Telescopic link between hip and knee of a walking exoskeleton; its sliding sets the thigh length for each wearer.

Heights are from the lower edge of the thigh head, the part above.

- Thigh head: 22 mm bore, with a 5 mm cross pin at +5.5 mm, running sideways.
- A 16 mm steel journal comes down the same bore, from +24.5 to +11 mm. It turns ±45° and needs a bearing here.
- Clamp socket below: 22 mm bore, 147 mm long. Its top edge sets from 5 to 95 mm under the head, with 24 mm free below it.
- An M5 key screw in the socket's rear, 63 mm under its top edge, reaches 3 mm into the bore. It must stop the travel at both ends and prevent turning.
- The setting must be readable, in 10 mm steps.
- Load: 83 Nm of fore-and-aft bending.
- Yearly need: 50.

The 22 mm bore limits the tube's stiffness, so I choose steel, which is three times as stiff as aluminium. The tube is turned from 42CrMo4 and ground outside to 21.96 mm so that it slides. It is 192 mm long: 24 mm sits in the head, and 73 mm is still in the socket at the longest setting.

The bore is 17 mm. The key slot, 5.1 mm wide and 95 mm long, has to face the rear, where bending is greatest. There the section keeps about 6,010 mm⁴, so the stress is 83,000 × 11.6 / 6,010 = 160 MPa. The slot's ends are the length stops.

The lowest 50 mm is drilled out to 18.5 mm. That stretch is always inside the socket or free below it. The top has an 18 mm seat, 12 mm deep, for a lined bush round the journal. The cross pin's hole runs sideways, on the neutral axis.

Ten shallow marks on the front give the scale.

The model, in build123d:

```python
"""Thigh tube.

Z runs up from the knee axis, with the thigh set to 410; the thigh head's lower edge is at z = 253. +X is the front.
SPINDLE and HEAD_PIN_Y give heights from the hip axis, at z = 410.
"""

from math import copysign, cos, radians, tan
from build123d import *

X, Y, Z = Vector(1, 0, 0), Vector(0, 1, 0), Vector(0, 0, 1)
CUT = Mode.SUBTRACT
THIGH = 410
LEG_LENGTHS = (385, 475)
SLIP = 0.04
SPINDLE = (25, 16, -132.5, -146)  # upper journal, lower journal, their shoulder, end
HEAD_PIN_Y = -151.5
THIGH_TUBE = (22, 17, 85, 277)  # outside, inside, from, to
BUTT = 18.5  # the leg tubes are drilled out at their free ends, where the moment is less
THIGH_BUTT = 50
THIGH_KEY_Y = 160
SOCKET_Y = (76, 223)
TICK = (1, 0.2, 10)  # width, depth, step


def at(point, way=Z, across=None):
    """A place whose z axis points that way."""
    return Plane(point, across or (X if abs(way.X) < 0.9 else Y), way).location


def corner_arcs(corners, closed):
    """Start, middle, end, centre and turn of the arc at each corner (x, y, radius)."""
    points, arcs = [Vector(c[0], c[1]) for c in corners], []
    for k, (here, corner) in enumerate(zip(points, corners)):
        if not corner[2] or not closed and k in (0, len(points) - 1):
            arcs.append((here, None, here, None, 0))
            continue
        come, go = (here - points[k - 1]).normalized(), (points[(k + 1) % len(points)] - here).normalized()
        turn, inward = come.get_angle(go), (go - come).normalized()
        leg, centre = corner[2] * tan(radians(turn / 2)), here + inward * (corner[2] / cos(radians(turn / 2)))
        arcs.append((here - come * leg, centre - inward * corner[2], here + go * leg, centre, copysign(turn, come.cross(go).Z)))
    return arcs


def joined(arcs):
    """The face inside a round of arcs with straight lines between them."""
    edges = []
    for before, (start, middle, end, *_) in zip([arcs[-1], *arcs], arcs):
        if (start - before[2]).length > 1e-6:
            edges.append(Edge.make_line(before[2], start))
        if middle is not None:
            edges.append(Edge.make_three_point_arc(start, middle, end))
    face = Face(Wire(edges))
    return face if face.normal_at().Z > 0 else -face


def outline(corners):
    """A polygon with a radius at each corner."""
    return joined(corner_arcs(corners, True))


def oblong(x0, x1, y0, y1, r=0):
    return outline([(x0, y0, r), (x1, y0, r), (x1, y1, r), (x0, y1, r)])


def centred(width, height, r=0, x=0, y=0):
    return oblong(x - width / 2, x + width / 2, y - height / 2, y + height / 2, r)


def pad(sketch, z0, z1, plane=Plane.XY, mode=Mode.ADD):
    """Extrudes a sketch between two heights over a plane."""
    extrude(plane.offset(z0) * sketch, amount=z1 - z0, dir=plane.z_dir, mode=mode)


def pocket(sketch, z0, z1, plane=Plane.XY):
    pad(sketch, z0, z1, plane, CUT)


def chamfered(profile):
    """Points (radius, z) of a turned section given as (diameter, z) or (diameter, z, chamfer)."""
    points, section = [Vector(p[0] / 2, p[1]) for p in profile], []
    for k, (here, given) in enumerate(zip(points, profile)):
        neighbours = (points[k - 1], points[(k + 1) % len(points)])
        section += [here + (other - here).normalized() * given[2] for other in neighbours] if len(given) > 2 else [here]
    return [(p.X, p.Y) for p in section]


def turned(profile, places=(Location(),), mode=Mode.ADD):
    """Revolves a section about the z axis of each place."""
    section = Plane.XZ * outline([(r, z, 0) for r, z in chamfered(profile)])
    with Locations(*places):
        add(Solid.revolve(section, 360, Axis.Z), mode=mode)


def drilled(places, d, depth, lead=0):
    mouth = [(d + 2 * lead, 0), (d, -lead)] if lead else [(d, 0)]
    turned([(0, 0), *mouth, (d, -depth), (0, -depth)], places, CUT)


def slide_features(d, slot, ticks):
    """A leg tube's key slot on its -X side, and its length scale opposite."""
    face = Plane((0, 0, 0), Y, X)
    pocket(slot, -d / 2, 0, face)
    for z in ticks:
        pocket(centred(d, TICK[0], y=z), d / 2 - TICK[1], d / 2, face)


def travel(length):
    return LEG_LENGTHS[0] - length, LEG_LENGTHS[1] - length


def thigh_tube_profile():
    d, bore, z0, z1 = THIGH_TUBE
    return [(BUTT, z0), (d - SLIP, z0, 0.8), (d - SLIP, z1, 0.5), (SPINDLE[1] + 2, z1, 0.3), (SPINDLE[1] + 2, z1 - 12), (bore, z1 - 12),
            (bore, z0 + THIGH_BUTT + 0.3), (BUTT, z0 + THIGH_BUTT)]


def thigh_slide():
    short, long = travel(THIGH)
    return oblong(-2.55, 2.55, THIGH_KEY_Y - long - 2.5, THIGH_KEY_Y - short + 2.5, 2.2), range(SOCKET_Y[1] - long, SOCKET_Y[1] - short + 1, TICK[2])


d = THIGH_TUBE[0]
with BuildPart() as tube:
    turned(thigh_tube_profile())
    slide_features(d, *thigh_slide())
    drilled([at((0, d / 2, THIGH + HEAD_PIN_Y), Y)], 5, d)

result = tube.part
```
